A robot that drifts about a cabin has its start button at the centre of a ring on its belly. This piece fills the ring and holds the button.

- Ring: a bore 69.2 across and 4 deep, with a ledge at its bottom that leaves an opening of 62. The piece is glued to the ledge. Datum: the ledge and the bore's centre.
- Button: for a 12 mm panel hole, 9 mm above the centre. Its head is 18 across and 2 high. A nut, 14 across flats, holds it from behind.
- The button latches and starts the electronics, so bumping into a flat wall or a locker must not press it.
- A firm thumb must not bend the panel noticeably.
- It shows, so it needs a clean face.
- Five a year.

The risk here is an unwanted start, so the button sits in a dish. The floor is 3 mm thick, and the rim round it rises 5 mm above the floor. The button's head is 2 high and stays 3 below the rim, out of reach of anything flat. The dish is 42 mm wide at the floor, which leaves 3 mm beside the head at the closest point and room for a thumb.

The disc is 69 across, 0.1 a side less than the bore, and rests on the ledge all round. A thumb's push goes straight into the ring, and glue on the ledge keeps the disc from coming out.

It is sintered in PA12 like any small, shaped part at this number, then sanded and painted. Sintering can miss by 0.3 mm at this size, more than the 0.2 of play in the bore, so the edge is sanded until the disc drops in. The 4 mm of it that enter the bore, and the back where it is glued, stay free of paint. The button's hole is 12.2. Two 2 mm holes lie below it.

The part in CadQuery (millimetres):

```python
"""Waist boss. Its axis is y, its front faces -y and z is up. The ring's ledge lies at y = -93, the bore's centre at x = z = 0."""

import cadquery as cq

RING_FRONT = -97
START_AT = (0, 9)


def make_waist_boss():
    front = RING_FRONT
    centre = (
        cq.Workplane("XY")
        .polyline([(0, front + 4), (34.5, front + 4), (34.5, front - 3), (23, front - 4), (21, front + 1), (0, front + 1)])
        .close()
        .revolve(360, (0, 0, 0), (0, 1, 0))
    )
    # the rim's outer front edge
    centre = centre.edges("%CIRCLE").filter(lambda e: abs(e.Center().y - (front - 3)) < 0.01).fillet(1.5)
    return (
        centre.copyWorkplane(cq.Workplane("XZ", origin=(0, front + 4, 0)))
        .pushPoints([START_AT])
        .circle(12.2 / 2)
        .cutBlind(4)
        .pushPoints([(0, -1.5), (0, -18)])
        .circle(2 / 2)
        .cutBlind(4)
    )


result = make_waist_boss()
```
